A robot's base joint has a hollow reducer, so its motor stands to one side and drives this gear.

- Driving pinion: 28 teeth, module 1.5, 20° pressure angle, 20 mm face, up to 3,000 rpm, axis 99 mm from the joint axis.
- Output: the reducer's input hub, 84 mm outside, 57 mm bore, with six M5 threads on 71 mm in its end face.
- A fixed 52 mm sleeve full of cables passes through the middle.
- The chamber is 170 mm across and ends 18 mm above the hub's end face.
- Peak torque on the hub is about 44 N m, reversing constantly. Play shows up at the tool, so keep it small.
- Runs in grease. We can't grind teeth.
- 300 a year.

The centre distance fixes the tooth count: 2 × 99 / 1.5 - 28 = 104 teeth, with a 156 mm pitch diameter. Over the tips that is 159 mm, which fits the 170 mm chamber.

The tooth force is 44 / 0.078 = 564 N. On a 14 mm face, with a form factor of about 0.45, that is 60 MPa of bending, so strength is easy. Wear from constant reversing is the real duty, so the gear is turned and hobbed from 16MnCr5, then case-hardened. The pinion's wider face covers the gear without careful setting in height.

A recess 3 mm deep fits over the 84 mm hub and centres the gear, leaving the six M5 screws only to clamp it. Hardening can move the recess by some hundredths of a millimetre, so its wall and floor are turned to size afterwards, with the gear held true by its teeth. The upper face is dished 4 mm, which takes most of the screw heads' height and removes weight from the web. The 57 mm bore clears the fixed sleeve by 2.5 mm all round. The teeth are thinned by 0.06 mm for running play.

CAD program (build123d, mm):

```python
"""Centre gear. Its lower face is z = 0; the hub's end face lies at z = 3, against the floor of the recess."""

import math
from typing import NamedTuple
from build123d import *

X, Y, Z = Vector(1, 0, 0), Vector(0, 1, 0), Vector(0, 0, 1)
UP = (Align.CENTER, Align.CENTER, Align.MIN)


class Pattern(NamedTuple):
    """Screws of size m, at points of a face."""
    m: float
    points: tuple


def polar(r, angle, at=(0, 0)):
    return at[0] + r * math.cos(math.radians(angle)), at[1] + r * math.sin(math.radians(angle))


def ring(m, pcd, count, start=0):
    return Pattern(m, tuple(polar(pcd / 2, start + 360 * k / count) for k in range(count)))


def plane(origin, normal, x=None):
    """A face: its Z points out of the metal."""
    return Plane(origin, x or (Y if abs(normal.X) > 0.9 else X), normal)


LEAD = 0.5  # lead-in of seats and pilots
PILOT = 3  # depth of a pilot's recess
CLEAR = {3: 3.4, 4: 4.5, 5: 5.5, 6: 6.6, 8: 9, 10: 11, 16: 18}
SINK = {4: 8, 5: 10, 6: 11, 8: 14, 10: 18}  # counterbores
J1_BORE = 57
J1_HUB_D = 84
J1_GEAR_BOLTS = ring(5, 71, 6)
MODULE = 1.5
GEAR_TEETH = 104
BACKLASH = 0.06
GEAR_WIDTH, GEAR_DISH_D, GEAR_DISH = 14, 130, 4


def polygon(points):
    """A face through corners (x, y); a third number rounds the corner, or bevels it if negative."""
    marks = []
    for before, (x, y, *size), after in zip(points[-1:] + points[:-1], points, points[1:] + points[:1]):
        at, size = Vector(x, y), size[0] if size else 0
        back, on = (Vector(*before[:2]) - at).normalized(), (Vector(*after[:2]) - at).normalized()
        half = math.radians(back.get_angle(on)) / 2
        run = size / math.tan(half) if size > 0 else -size
        middle = at + (back + on).normalized() * (size / math.sin(half) - size) if size > 0 else None
        marks.append((at + back * run, middle, at + on * run))
    edges = []
    for (start, middle, end), (following, *_) in zip(marks, marks[1:] + marks[:1]):
        if (end - start).length > 1e-6:
            edges.append(Edge.make_line(start, end) if middle is None else Edge.make_three_point_arc(start, middle, end))
        edges.append(Edge.make_line(end, following))
    return Face(Wire(edges))


def turn(on, profile, mode=Mode.ADD):
    """Revolves a profile of (r, z) about the normal of a face."""
    revolve(Plane(on.origin, on.x_dir, -on.y_dir) * polygon(profile), Axis(on.origin, on.z_dir), mode=mode)


def disc(on, d, z0, z1, points=((0, 0),), mode=Mode.ADD):
    with Locations(*(on * Pos(x, y, z0) for x, y in points)):
        Cylinder(d / 2, z1 - z0, align=UP, mode=mode)


def drill(on, points, d, depth):
    disc(on, d, -depth, 0, points, Mode.SUBTRACT)


def clear(on, pattern, depth, sink=0):
    """Clearance holes, counterbored so deep."""
    drill(on, pattern.points, CLEAR[pattern.m], depth)
    if sink:
        drill(on, pattern.points, SINK[pattern.m], sink)


def seat(on, d, depth):
    """A fitting bore with its lead-in."""
    turn(on, [(0, 1), (0, -depth), (d / 2, -depth), (d / 2, -LEAD), (d / 2 + LEAD, 0), (d / 2 + LEAD, 1)], Mode.SUBTRACT)


def flank(teeth, backlash):
    """One flank of an involute tooth from root to tip, as (radius, degrees from the tooth's middle)."""
    pitch, angle = MODULE * teeth / 2, math.radians(20)
    base, root = pitch * math.cos(angle), pitch - 1.25 * MODULE
    roll = lambda r: math.tan(a := math.acos(min(base / r, 1))) - a
    half = lambda r: math.degrees((math.pi * MODULE / 2 - backlash) / (2 * pitch) + roll(pitch) - roll(r))
    working = [pitch + MODULE * k for k in (-0.85, -0.4, 0, 0.5, 1)]
    return [(root, half(working[0]) + math.degrees(0.28 * MODULE / root)), *((r, half(r)) for r in working)]


def gear_face(teeth):
    side, step, edges = flank(teeth, BACKLASH), 360 / teeth, []
    for k in range(teeth):
        rise, fall = ([polar(r, k * step + way * a) for r, a in side] for way in (-1, 1))
        edges += [Edge.make_line(*rise[:2]), Edge.make_spline([Vector(p) for p in rise[1:]]), Edge.make_three_point_arc(rise[-1], polar(side[-1][0], k * step), fall[-1]),
                  Edge.make_spline([Vector(p) for p in fall[:0:-1]]), Edge.make_line(*fall[1::-1]),
                  Edge.make_three_point_arc(fall[0], polar(side[0][0], (k + 0.5) * step), polar(side[0][0], (k + 1) * step - side[0][1]))]
    return Face(Wire(edges))


GEAR_TIP_R = MODULE * (GEAR_TEETH / 2 + 1)
GEAR_PROFILE = [(J1_BORE / 2, PILOT), (J1_HUB_D / 2, PILOT), (J1_HUB_D / 2, 0, -LEAD), (GEAR_TIP_R, 0), (GEAR_TIP_R, GEAR_WIDTH), (GEAR_DISH_D / 2 + GEAR_DISH, GEAR_WIDTH),
                (GEAR_DISH_D / 2, GEAR_WIDTH - GEAR_DISH), (J1_BORE / 2, GEAR_WIDTH - GEAR_DISH, -LEAD)]


def top(z):
    return Plane.XY.offset(z)


def bottom(z=0):
    return plane((0, 0, z), -Z)


with BuildPart() as gear:
    extrude(gear_face(GEAR_TEETH), amount=GEAR_WIDTH)
    turn(Plane.XY, [(0, 0), (J1_BORE / 2, 0), *GEAR_PROFILE[:4:-1], (0, GEAR_WIDTH)], Mode.SUBTRACT)
    seat(bottom(), J1_HUB_D, PILOT)
    clear(top(GEAR_WIDTH), J1_GEAR_BOLTS, GEAR_WIDTH)

result = gear.part
```
